This piece ties a pneumatic clamp to a round carbon tube and is also the clamp's fixed lower jaw. Datum: the tube's axis, x toward the clamp, z up, y along the tube.

- Tube 25 mm. A cap 20 mm wide closes round it from below, with M5 screws at x -21 and +18. They take 5 N m only: their full torque would bend the cap.
- Clamp face at x = 36: M6 threads at y ±12, z 43 and 74; 6 mm dowels at y ±12, z 58.5. The M6 screws have 10 mm heads and go in from the tube's side.
- Contact pad on a seat at z = 30: screw at x -76, 6 mm dowels at x -91 and -61.
- Clamping presses the seat down with up to 950 N at x = -94; the clamp face takes the reaction.
- The tube must not be crushed, and the bracket must slip round it in a crash.
- 200 a year.

The clamping force runs from the seat, over the tube, to the clamp face, so I make one stiff beam of that path and mill it from 6061. The beam is 20 mm wide and its top lies 34 mm above the tube's axis. Its weakest place is over the tube, where 21.5 mm of height remain: 950 N at 94 mm is 89 N m, which gives about 58 MPa.

The flange is 12 mm thick and 48 wide. A sloping rib braces it, thinned to 10 mm so that the screw heads at y ±12 find room beside it, with a 2 mm radius at its root. The half bore stops 0.5 mm above the tube's axis. That leaves a gap to the cap, so its two screws grip the tube before the faces meet, and their torque sets when the bracket slips. The pad's holes go right through.

The part in CadQuery (millimetres):

```python
"""Jaw bracket."""

import math
import cadquery as cq

PITCH = {5: 0.8}
CORE = {5: 4.2}
CLEAR = {6: 6.6}
UP = (0, 0, 1)
STUB_D = 25
MOUNT_X, FLANGE_T, FLANGE_W, BEAM_W, RIB_W, SPLIT = 36, 12, 48, 20, 10, 0.5
STUB_SCREWS = (-21, 18)
JAW_BRACKET = dict(flange=(33, 85), rows=(43, 74), y=12, beam=34, tip=[(-42, 34), (-49, 30), (-100, 30), (-100, SPLIT)])
JAW_HOLES = {-91: 6, -76: 7, -61: 6}
RIB_BLEND = 2
BRACKET_PIPS = [(21, 23), (-26, 23)]


def drill(point, way, *steps):
    """A pointed drill along a way square to X: steps of (diameter, depth)."""
    top, profile = 0, [(0, 0)]
    for d, depth in steps:
        profile += [(top, d / 2), (depth, d / 2)]
        top = depth
    profile.append((top + steps[-1][0] / 2 / math.tan(math.radians(59)), 0))
    plane = cq.Plane(origin=point, xDir=way, normal=(1, 0, 0))
    return cq.Workplane(plane).polyline(profile).close().revolve(360, (0, 0, 0), (1, 0, 0))


def mount_screws(kind):
    return [(y, z) for y in (-kind["y"], kind["y"]) for z in kind["rows"]]


def mount_dowels(kind):
    return [(y, sum(kind["rows"]) / 2) for y in (-kind["y"], kind["y"])]


def rib_relief(kind):
    """Beside the rib, which is thinner than the beam."""
    face, beam, top = MOUNT_X - FLANGE_T, kind["beam"], kind["flange"][1] + 4
    return (
        cq.Workplane("XY")
        .box(face + 14, (BEAM_W - RIB_W) / 2, top - beam, centered=False)
        .translate((-14, RIB_W / 2, beam))
        .edges("|Y").edges(">X and <Z").fillet(3.5)
        .faces("<Y").edges().fillet(RIB_BLEND)
    )


kind = JAW_BRACKET
tip_holes = JAW_HOLES
pips = BRACKET_PIPS

(low, high), beam, face = kind["flange"], kind["beam"], MOUNT_X - FLANGE_T
rounded = [(face, low - 13), (4, beam), (-49, 30)]
bracket = (
    cq.Workplane("XZ", origin=(0, BEAM_W / 2, 0))
    .polyline([(face, SPLIT), (face, low - 13), (MOUNT_X, low), (MOUNT_X, high), (face, high), (4, beam), *kind["tip"]])
    .close()
    .extrude(BEAM_W)
    .edges("|Y")
    .filter(lambda e: (round(e.Center().x), round(e.Center().z)) in rounded)
    .fillet(9)
)
flange = (
    cq.Workplane("XY")
    .box(FLANGE_T, FLANGE_W, high - low, centered=(False, True, False))
    .translate((face, 0, low))
)
bracket = bracket.union(flange)

relief = rib_relief(kind)
bracket = bracket.cut(relief).cut(relief.mirror("XZ"))
for side in (-1, 1):
    for x, z in pips:
        bracket = bracket.cut(drill((x, side * BEAM_W / 2, z), (0, -side, 0), (2.5, 3)))

bracket = bracket.cut(cq.Workplane("XZ", origin=(0, BEAM_W / 2, 0)).circle(STUB_D / 2).extrude(BEAM_W))

mount = cq.Workplane("YZ", origin=(MOUNT_X, 0, 0))
bracket = bracket.cut(mount.pushPoints(mount_screws(kind)).circle(CLEAR[6] / 2).extrude(-FLANGE_T))
bracket = bracket.cut(mount.pushPoints(mount_dowels(kind)).circle(6 / 2).extrude(-FLANGE_T))

for x in STUB_SCREWS:
    bracket = bracket.cut(drill((x, 0, SPLIT), UP, (5, 13), (CORE[5], 13 + 2 * PITCH[5])))
for x, d in tip_holes.items():
    bracket = bracket.cut(cq.Workplane("XY", origin=(x, 0, 0)).circle(d / 2).extrude(high))

result = bracket
```
